Two DN 16 KF vacuum flanges are clamped together with an O-ring between them. This part centres the flanges, stops them at the right gap and carries the O-ring. Sizes are from its axis and middle plane.

- Flange faces rest at ±1.95 mm. Behind each is a recess 17.2 mm across and 2.5 mm deep, its edge broken 0.2 mm.
- The flange bores are 16 mm and must not be narrowed.
- The FKM O-ring has an 18 mm bore and a 5 mm cord, centred on the middle plane. It stays on without glue, stretched 1 to 5%, and comes off by hand; it may stretch 10% on the way.
- An over-tightened clamp presses with 2 kN.
- It sees vacuum to 10⁻⁷ mbar, dry gases, and -15 to 150 °C.
- 50,000 are needed a year, with no money for a dedicated die.

The part must be stiff, free of pores and true on its axis, without a die. Turning it from 6061-T6 tube does that, with lips, stop faces, seat and bore cut in one chucking.

The bore is 16 mm and the lips 17 mm outside, 0.1 mm clear of the recess all round. At 8 mm overall, each lip is 2.05 mm high and stays 0.45 mm off the recess floor, so the 3.9 mm rib takes the clamp force. Each flat stop face has 49 mm², or 41 MPa at 2 kN.

The rib is 19.5 mm across, with a hollow of 2.5 mm radius cut to an 18.5 mm root. The O-ring stretches 8% over the rim and stays stretched by 2.8%. Lands of 0.35 mm beside the hollow leave no knife edge against the rubber and give a collet something to hold while the parted end is faced.

A 0.3 mm blend at each lip's foot suits a small tool nose and clears the broken edge of a centred recess.

The part in CadQuery (millimetres):

```python
"""Carrier. Sleeve with two equal lips and a hollowed rib; origin at its middle."""

import cadquery as cq

LIP_D = 17  # ISO 2861 KF16: enters the flange's recess, 17.2 x 2.5 deep
BORE_D = 16
HEIGHT = 8  # the lower lip is the same as the upper
RIB_T = 3.9  # ISO 2861 KF16: the metal stop between the flange faces
RIB_D = 19.5
ROOT_R = 0.3  # blend at the foot of each lip; lies under the broken edge of the flange's recess
EDGE_BREAK = 0.1  # on lips and rib
SEAT_D = 18.5  # root of the seat, stretches the O-ring's bore by 3%
SEAT_R = 2.5  # hollow that cradles the cord
SEAT_CENTRE_R = SEAT_D / 2 + SEAT_R

# Sleeve and rib
carrier = (
    cq.Workplane("XY")
    .circle(LIP_D / 2)
    .extrude(HEIGHT / 2, both=True)
    .union(cq.Workplane("XY").circle(RIB_D / 2).extrude(RIB_T / 2, both=True))
    .edges(cq.selectors.RadiusNthSelector(0))
    .edges("not(<Z or >Z)")
    .fillet(ROOT_R)
)

# Gas passage
carrier = carrier.faces(">Z").workplane(origin=(0, 0, 0)).hole(BORE_D)

# Edges that meet a flange or the rubber
carrier = carrier.edges("<Z or >Z").chamfer(EDGE_BREAK)
carrier = carrier.edges(cq.selectors.RadiusNthSelector(-1)).chamfer(EDGE_BREAK)

# O-ring seat with a land at each rim
seat = (
    cq.Workplane("XZ")
    .moveTo(SEAT_CENTRE_R, 0)
    .circle(SEAT_R)
    .revolve(360, (0, 0, 0), (0, 1, 0))
)

result = carrier.cut(seat)
```
